Once a fitter has set the height of a pod opener's lifting stage, this part locks the adjusting nut on its M8 stud. Take the top of that nut's 16 mm boss as datum: the stud ends 3 mm above it, a turning plate passes 5 mm above it, and the nut's 42 mm flange lies 2.5 mm below it. The fitter holds the flange with one hand and tightens this part with the other, to about 1 N·m, without tools. A turning disc comes within 25 mm of the stud's axis. When locked, the part may also carry the stage's 150 N. It works in clean, dry air, and 20 a year are enough.

The part is a disc, 3 mm thick, with a knurled rim and an M8 thread. It ends level with the stud and leaves 2 mm under the turning plate.

Three millimetres of thread is enough. Tightening with 1 N·m gives about 1 / (0.2 x 0.008) = 625 N; with the stage's 150 N, that is 775 N over some 31 mm² of thread root, or 25 MPa.

Its 32 mm diameter gives fingers some leverage, yet leaves a 5 mm ring of the flange below free for the other hand. It also keeps 9 mm from the turning disc.

The rim has a straight knurl of 1 mm pitch, as a smooth one is too slippery for 1 N·m by hand. Finger and thumb must each drag it round with 1 / 0.032 = 31 N; at a friction of 0.4 a smooth rim would take a pinch of some 80 N on a land only 2 mm high, where many hands would slip first. On the knurl, the skin sinks between the teeth and pushes on their 45° flanks, which turn pinch into as much drag even without friction. With half the pinch on the flanks and half on the crests, 31 / (0.5 + 0.5 x 0.4) = 44 N is enough, which most hands can give.

It is turned, knurled and tapped in one chucking from 303 bar, which resists wiping without a coating, and its back is faced in soft jaws. The knurl is rolled on a 31.7 mm blank, which it raises to 32 mm. Both rims have 0.5 mm chamfers, as they are handled; these also end the knurl's 0.4 mm grooves short of the faces.

The part in OpenSCAD (millimetres):

```openscad
// Stop lock nut.

$fn = 96;

STOP_LOCK_H = 3;
nut_d = 32;
hole_d = 8;  // M8
rim = 0.5;   // chamfer on the outer edges of both ends
teeth = 100;   // straight knurl of 1 mm pitch, rolled on the rim
groove = 0.4;  // its depth, which leaves the crests blunt
eps = 0.01;

// A turned piece with both its outer rims chamfered.
module barrel(d, h, c) {
    rotate_extrude()
        polygon([
            [0, 0],
            [d / 2 - c, 0],
            [d / 2, c],
            [d / 2, h - c],
            [d / 2 - c, h],
            [0, h]
        ]);
}

// The grooves of a straight knurl, with flanks at 45 degrees.
module knurl(d, h, n, depth) {
    linear_extrude(height = h)
        for (k = [0 : n - 1])
            rotate(k * 360 / n)
                translate([d / 2 - depth, 0])
                    polygon([
                        [0, 0],
                        [depth + eps, -depth - eps],
                        [depth + eps, depth + eps]
                    ]);
}

difference() {
    barrel(nut_d, STOP_LOCK_H, rim);
    translate([0, 0, -eps])
        cylinder(d = hole_d, h = STOP_LOCK_H + 2 * eps);
    translate([0, 0, -eps])
        knurl(nut_d, STOP_LOCK_H + 2 * eps, teeth, groove);
}
```
